- Part: the fixed half of a robot's wrist. It joins the forearm to the bend reducer and houses the gears between them.
- Datum: the wrist centre; y runs back along the forearm, x along the bend axis.
- Forearm, at y = 210: 80 mm register 5 mm deep; twelve M8 on a 160 mm circle at ±15, 45, 75, 105, 142 and 168°; 8 mm dowel.
- Bend reducer, face at x = −52: 128 mm output, thirteen M8 on a 112 mm circle, 8 mm dowel.
- Shaft bearings, 68 × 15 mm: the front one at y = 112, the rear one against the forearm. The bevel gear ahead of them is 61.5 mm across and goes in from behind.
- Opposite the reducer: a 50 mm bearing cartridge, x = 35 to 82, seated up to x = 58. Its free end carries the second bearing of the housing that the reducer swings.
- The gears must be visible from the front.
- Load: 130 kg, 475 mm beyond the centre; about 1,300 N m on fast ramps.
- Grease inside; 120 a year.

Two crossing bores, a flange at the side and one at the back make a shape for casting. Ductile iron takes the reversing load, and sand casting suits 120 a year. The seats are milled from four sides.

The neck is 79 mm across. It is weakest round the 68 mm bearing bore, at y = 139: 130 × 9.81 × 0.614 = 783 N m gives 36 MPa at rest, and a little over twice that on the ramps.

The bearing bore ends at y = 112. Ahead of it a 63 mm bore lets the bevel gear through and leaves a shoulder for the front bearing.

The bend flange is 136 mm across and 12 mm thick. Its back would stand only 0.5 mm off the neck, a slit that sand can't form. A web 56 mm wide fills it, with a 5 mm root radius.

The rear spigot stops 0.5 mm short of the register's floor, so only the flange bears. Both dowels sit in slots, since the registers do the centring. A 36 mm window at the front shows the gears.

The model, in FreeCAD:

```python
"""Wrist body."""

from math import cos, hypot, radians, sin, sqrt, tan
import FreeCAD as App
import Part
from FreeCAD import Vector

X, Y, Z = Vector(1, 0, 0), Vector(0, 1, 0), Vector(0, 0, 1)
PITCH = {4: 0.7}
CLEAR = {8: 9}
POINT = 0.3  # a 118 degree drill's point, in diameters
LEAD_IN = 0.5
SLIP = 0.04
SLOT_PLAY = (0.02, 2)  # of a dowel in its slot: across, along
PILOT = 3  # depth of the register on each reducer's output
ZERO_PIN, ZERO_DEPTH = 6, 8  # each axis has a reamed hole in both of its links, which a pin or a two-pin gauge enters together only at the mastering angle


def circle(d, angles):
    return [(d / 2 * cos(radians(a)), d / 2 * sin(radians(a))) for a in angles]


def evenly(count, first=0):
    return [first + 360 * k / count for k in range(count)]


def on_x(x, spots):
    return [Vector(x, y, z) for y, z in spots]


def on_y(y, spots):
    return [Vector(x, y, z) for x, z in spots]


def outline(points, u, v):
    """A closed face along u and v; a third number rounds that corner."""
    corners = [u * p[0] + v * p[1] for p in points]
    ends, arcs = [], []
    for k, p in enumerate(points):
        corner = corners[k]
        if len(p) < 3:
            ends.append((corner, corner))
            arcs.append(None)
            continue
        back = (corners[k - 1] - corner).normalize()
        ahead = (corners[(k + 1) % len(corners)] - corner).normalize()
        half = back.getAngle(ahead) / 2
        inward = (back + ahead).normalize()
        start = corner + back * (p[2] / tan(half))
        end = corner + ahead * (p[2] / tan(half))
        middle = corner + inward * (p[2] / sin(half) - p[2])
        ends.append((start, end))
        arcs.append(Part.Arc(start, middle, end).toShape())
    edges = []
    for k, arc in enumerate(arcs):
        if arc:
            edges.append(arc)
        edges.append(Part.LineSegment(ends[k][1], ends[(k + 1) % len(ends)][0]).toShape())
    return Part.Face(Part.Wire(edges))


def oblong(u0, u1, v0, v1, radius):
    return [(u, v, radius) for u, v in ((u0, v0), (u1, v0), (u1, v1), (u0, v1))]


def stepped(start, *steps):
    """The side of a turned piece from height start: steps of (diameter, up to height)."""
    points = []
    for d, end in steps:
        points += [(d / 2, start), (d / 2, end)]
        start = end
    return points


def turn(section, axis, at=Vector(0, 0, 0)):
    """Turns a section of (radius, height along the axis)."""
    across = X if abs(axis.z) > 0.5 else -Z
    return outline(section, across, axis).revolve(Vector(0, 0, 0), axis, 360).translated(at)


def bore(point, out, steps, lead=LEAD_IN):
    """A stepped seat with a lead-in: steps of (diameter, depth from the mouth)."""
    side = stepped(0, *[(d, -depth) for d, depth in steps])
    mouth = [(side[0][0] + lead, 0), (side[0][0], -lead)] if lead else side[:1]
    return turn([(0, 0), *mouth, *side[1:], (0, side[-1][1])], out, point)


def slot(point, out, toward, dowel, depth):
    """For a dowel that only clocks its piece: close across, and free toward the register or dowel that locates it."""
    along = (toward - point).normalize()
    across = out.cross(along)
    r = (dowel + SLOT_PLAY[0]) / 2
    h = (dowel + SLOT_PLAY[1]) / 2 - r

    def at(u, v):
        return point + along * u + across * v

    wire = Part.Wire([
        Part.LineSegment(at(-h, -r), at(h, -r)).toShape(),
        Part.Arc(at(h, -r), at(h + r, 0), at(h, r)).toShape(),
        Part.LineSegment(at(h, r), at(-h, r)).toShape(),
        Part.Arc(at(-h, r), at(-h - r, 0), at(-h, -r)).toShape(),
    ])
    return Part.Face(wire).extrude(out * -depth)


def tapped(points, out, size, depth):
    drill = size - PITCH[size]
    drilled = depth + 3 * PITCH[size]
    section = [(0, 0), (size / 2, 0), (size / 2, -depth), (drill / 2, -depth), (drill / 2, -drilled), (0, -drilled - POINT * drill)]
    return [turn(section, out, p) for p in points]


def passing(points, out, size, depth):
    return [Part.makeCylinder(CLEAR[size] / 2, depth, p, -out) for p in points]


BEND_RV_OUTPUT, BEND_RV_SIZE = 128, 8
BEND_RV_SPOTS = circle(112, range(60, 301, 20))
BEND_RV_PIN = circle(112, [35])
GREASE = 10
WRIST_FLANGE, WRIST_FLANGE_D, WRIST_SPIGOT, WRIST_REGISTER = 210, 184, 80, 5
SPIGOT_END = WRIST_FLANGE + WRIST_REGISTER - 0.5  # short of the register's floor, so that only the flange bears
WRIST_SPOTS = circle(160, [s * a for s in (1, -1) for a in (15, 45, 75, 105, 142, 168)])  # a straight driver passes on both sides of the bend flange
WRIST_PIN = circle(160, [90])
BEND_OUTPUT, BEND_FLANGE, BULB, WRIST_NECK, TIP, TIP_BORE = -52, 12, 88, 80, -45, 36
QUILL_FLOOR = 112
QUILL_BEARING_D = 68
GEAR_WAY, NECK_CORES = (63, 15), (57, 62)  # the bend mitre gear's way is bored with the seat, down to this y, and leaves the abutment that a 6008 needs
CARTRIDGE, CARTRIDGE_ENDS, MITRE_WAY = 50, (35, 78), 44
CARTRIDGE_SEAT = CARTRIDGE + SLIP  # a cartridge is set with retaining compound, so that nothing squeezes its bearings
TIP_SPOTS = circle(47, evenly(4, 45))
BEND_FLANGE_D, WRIST_OUTLET, NECK_BLOCK = 136, Vector(10, 0, BULB / 2), (69, 155, 24)  # the block on the neck: out to x, from y, half height
NECK_WEB, WEB_CORNER, WEB_ROOT = 56, 10, 5  # a web ties the back of the bend flange to the neck: its width and radii


def web_relief():
    """What is cleared from round the web, behind the bend flange."""
    x, r, half, far = BEND_OUTPUT + BEND_FLANGE, BEND_FLANGE_D / 2, NECK_WEB / 2, 80
    z = half - WEB_CORNER
    y = sqrt((r - WEB_CORNER) ** 2 - z ** 2)
    ty, tz = y * r / (r - WEB_CORNER), z * r / (r - WEB_CORNER)  # where the corner's arc meets the rim
    my, mz = y / (r - WEB_CORNER), z / (r - WEB_CORNER) + 1
    my, mz = y + WEB_CORNER * my / hypot(my, mz), z + WEB_CORNER * mz / hypot(my, mz)
    outside = Part.makePolygon(on_x(x, [(ty, tz), (1.2 * ty, 1.2 * tz), (far, far), (-far, far), (-far, -far), (far, -far), (1.2 * ty, -1.2 * tz), (ty, -tz)]))
    low = Part.Arc(*on_x(x, [(ty, -tz), (my, -mz), (y, -half)])).toShape()
    sides = Part.makePolygon(on_x(x, [(y, -half), (0, -half), (0, half), (y, half)]))
    high = Part.Arc(*on_x(x, [(y, half), (my, mz), (ty, tz)])).toShape()
    wire = Part.Wire(outside.Edges + [low] + sides.Edges + [high])
    return Part.Face(wire).extrude(X * (1 - x))


def wrist_casting():
    back = BEND_OUTPUT + BEND_FLANGE
    # the bend flange and its web share one rim
    flange = turn([(0, BEND_OUTPUT - PILOT), (BEND_FLANGE_D / 2, BEND_OUTPUT - PILOT), (BEND_FLANGE_D / 2, 0), (0, 0)], X).cut(web_relief())
    bulb = turn([(0, BEND_OUTPUT), (BULB / 2 + 6, BEND_OUTPUT), (BULB / 2 + 6, back), (BULB / 2, back, 3), (BULB / 2, 42, 12), (31, 42), (31, 58), (0, 58)], X)
    neck = turn([(0, TIP), (29, TIP), (29, 0), (WRIST_NECK / 2 - 0.5, 0), (WRIST_NECK / 2 - 0.5, 150, 60), (56, WRIST_FLANGE - 16, 6), (WRIST_FLANGE_D / 2, WRIST_FLANGE - 16, 2), (WRIST_FLANGE_D / 2, WRIST_FLANGE),
                 ((WRIST_SPIGOT - SLIP) / 2, WRIST_FLANGE), ((WRIST_SPIGOT - SLIP) / 2, SPIGOT_END - LEAD_IN), (WRIST_SPIGOT / 2 - LEAD_IN, SPIGOT_END), (0, SPIGOT_END)], Y)
    block = outline(oblong(NECK_BLOCK[1], WRIST_FLANGE - 10, -NECK_BLOCK[2], NECK_BLOCK[2], 4), Y, Z).extrude(X * NECK_BLOCK[0])
    body = flange.fuse([bulb, neck, block]).removeSplitter()
    root = Part.Vertex(Vector(0.5 - WRIST_NECK / 2, BEND_FLANGE_D / 2, 0))
    body = body.makeFillet(WEB_ROOT, [min(body.Edges, key=lambda e: e.distToShape(root)[0])])
    cores = turn([(0, 0), *stepped(0, (NECK_CORES[0], QUILL_FLOOR + 3), (NECK_CORES[1], SPIGOT_END)), (0, SPIGOT_END)], Y)
    return body.cut(cores)


bend_pin = on_x(BEND_OUTPUT, BEND_RV_PIN)[0]
flange_pin = on_y(WRIST_FLANGE, WRIST_PIN)[0]
mastering = Vector(BEND_OUTPUT + BEND_FLANGE / 2, 0, BEND_FLANGE_D / 2)

WRIST_CUTS = [
    # bend register
    bore(Vector(BEND_OUTPUT - PILOT, 0, 0), -X, [(BEND_RV_OUTPUT, PILOT), (66, 84)]),
    # bend screw holes
    *passing(on_x(BEND_OUTPUT, BEND_RV_SPOTS), -X, BEND_RV_SIZE, BEND_FLANGE),
    # dowel slot, for the dowel in the reducer's output face
    slot(bend_pin, -X, Vector(BEND_OUTPUT, 0, 0), BEND_RV_SIZE, BEND_RV_SIZE + 1),
    # cartridge seat
    bore(Vector(58, 0, 0), X, [(CARTRIDGE_SEAT, 58 - CARTRIDGE_ENDS[0]), (MITRE_WAY, 32)]),
    # quill seat
    bore(Vector(0, SPIGOT_END, 0), Y, [(QUILL_BEARING_D, SPIGOT_END - QUILL_FLOOR)]),
    # gear way
    bore(Vector(0, QUILL_FLOOR, 0), Y, [(GEAR_WAY[0], QUILL_FLOOR - GEAR_WAY[1])], 0),
    # flange holes
    *passing(on_y(WRIST_FLANGE, WRIST_SPOTS), Y, 8, 16),
    # flange dowel slot
    slot(flange_pin, Y, Vector(0, WRIST_FLANGE, 0), 8, 11),
    # window
    bore(Vector(0, TIP, 0), -Y, [(TIP_BORE, 22)]),
    # window threads
    *tapped(on_y(TIP, TIP_SPOTS), -Y, 4, 8),
    # grease outlet, from just above the round bulb
    Part.makeCylinder(GREASE / 2, 13 + 1, WRIST_OUTLET + Z, -Z),
    # mastering hole, from just above the flange's rim
    turn([(0, 1), (ZERO_PIN / 2, 1), (ZERO_PIN / 2, -ZERO_DEPTH), (0, -ZERO_DEPTH - POINT * (ZERO_PIN - 0.2))], Z, mastering),
]

result = wrist_casting().cut(WRIST_CUTS).removeSplitter()
Part.show(result)
```
